- Side member of a short front frame that carries two castors and a tread plate, ahead of a load platform.
- Datum: the seam with the main frame, whose rails are 30 x 30 outside.
- A connecting bar, 23 wide and 25.6 high, reaches 80 into this part from the seam. It is held by M6 screws from the machine's outer side, 25 and 60 ahead of the seam, at mid-height.
- At 160 ahead of the seam a 30 x 30 cross tube is welded across its end. Another 30 mm member butts against its inner side, centred at 90.
- The aluminium tread plate lies on top, flush with the main deck, with one M4 screw 110 ahead of the seam. Nothing may stand up under the plate.
- Castor load: 1,100 N upward, up to 170 ahead of the seam.
- One part for left and right, please; 1,200 a year.

Since it continues the main rail and swallows the connecting bar, this is a hollow section: 30 x 30 x 2, sawn to 160. Inside it is 26 high, which leaves the bar 0.4 of play. The weld seam inside stock tube can stand higher than that and keep the bar out, so the tube must be ordered with its inner seam trimmed.

At the seam the castor gives 1,100 x 170 = 187 N m, but there the connecting bar carries it. The rail is bent most at the bar's end, 80 ahead of the seam: 1,100 x 90 = 99 N m. With 1,860 mm³ of section modulus, the rounded corners allowed for, that is 53 MPa, so a 2 mm wall in S355 is enough and welds easily to the cross tube.

The 6.6 mm screw holes go through both side walls. Either wall can then face outward, and one part serves both sides. At mid-height the holes cost almost no strength.

Two millimetres is too thin for a useful M4 thread, so the top has a countersunk hole for a rivet nut. Its head lies flush and the tread plate sits flat. The rail is zinc-plated with its frame before the nut is set.

CAD program (FreeCAD, mm):

```python
"""Front rail. The origin is its middle; z runs forward, with the seam at z = -80, and y runs down, so the tread plate lies at -y."""

import FreeCAD as App
import Part
from FreeCAD import Vector

RIVET_NUTS = {4: (6, 7, 10.5, 4.5, 4.7), 5: (7, 8, 12.5, 5.5, 5.6)}  # hole, head, long, thread, bore of the neck
FRAME = (30, 30, 2)
FRAME_Y = (45, 720, 910)
SPLICE_SCREWS = (25, 60)
FRONT_SCREW_Y = 830
CLEARANCE = {3: 3.4, 4: 4.5, 5: 5.5, 6: 6.6, 8: 9, 10: 11}
X, Y = Vector(1, 0, 0), Vector(0, 1, 0)


def drill(body, d, depth, way, *places):
    """Plain holes, each down from its place."""
    return body.cut([Part.makeCylinder(d / 2, depth, place, -way) for place in places])


def rivet_hole(body, d, depth, way, *places):
    """Holes for rivet nuts, countersunk so that the heads lie flush."""
    hole, head = (size / 2 for size in RIVET_NUTS[d][:2])
    body = drill(body, 2 * hole, depth, way, *places)
    return body.cut([Part.makeCone(head, hole, head - hole, place, -way) for place in places])


def rounded_bar(w, h, length, radius):
    """Solid bar along z with rounded corners, its middle at the origin."""
    bar = Part.makeBox(w, h, length, Vector(-w / 2, -h / 2, -length / 2))
    corners = [e for e in bar.Edges if e.BoundBox.ZLength > length / 2]
    return bar.makeFillet(radius, corners)


def box_tube(section, length):
    """Stock hollow section (wide, high, wall), its middle at the origin."""
    w, h, wall = section
    outside = rounded_bar(w, h, length, wall + 1)
    inside = rounded_bar(w - 2 * wall, h - 2 * wall, length, 1)
    return outside.cut(inside)


def span(ends):
    return ends[1] - ends[0]


def middle(ends):
    return (ends[0] + ends[1]) / 2


FRONT_RAIL_Y = (FRAME_Y[1], FRAME_Y[2] - FRAME[0])
ends = FRONT_RAIL_Y
deck_screws = [FRONT_SCREW_Y]
splice_screws = SPLICE_SCREWS

tube = box_tube(FRAME, span(ends))
tube = rivet_hole(tube, 4, FRAME[2], -Y, *[Vector(0, -FRAME[1] / 2, y - middle(ends)) for y in deck_screws])
tube = drill(tube, CLEARANCE[6], FRAME[0], X, *[Vector(FRAME[0] / 2, 0, FRAME_Y[1] + y - middle(ends)) for y in splice_screws])

result = tube.removeSplitter()
Part.show(result)
```
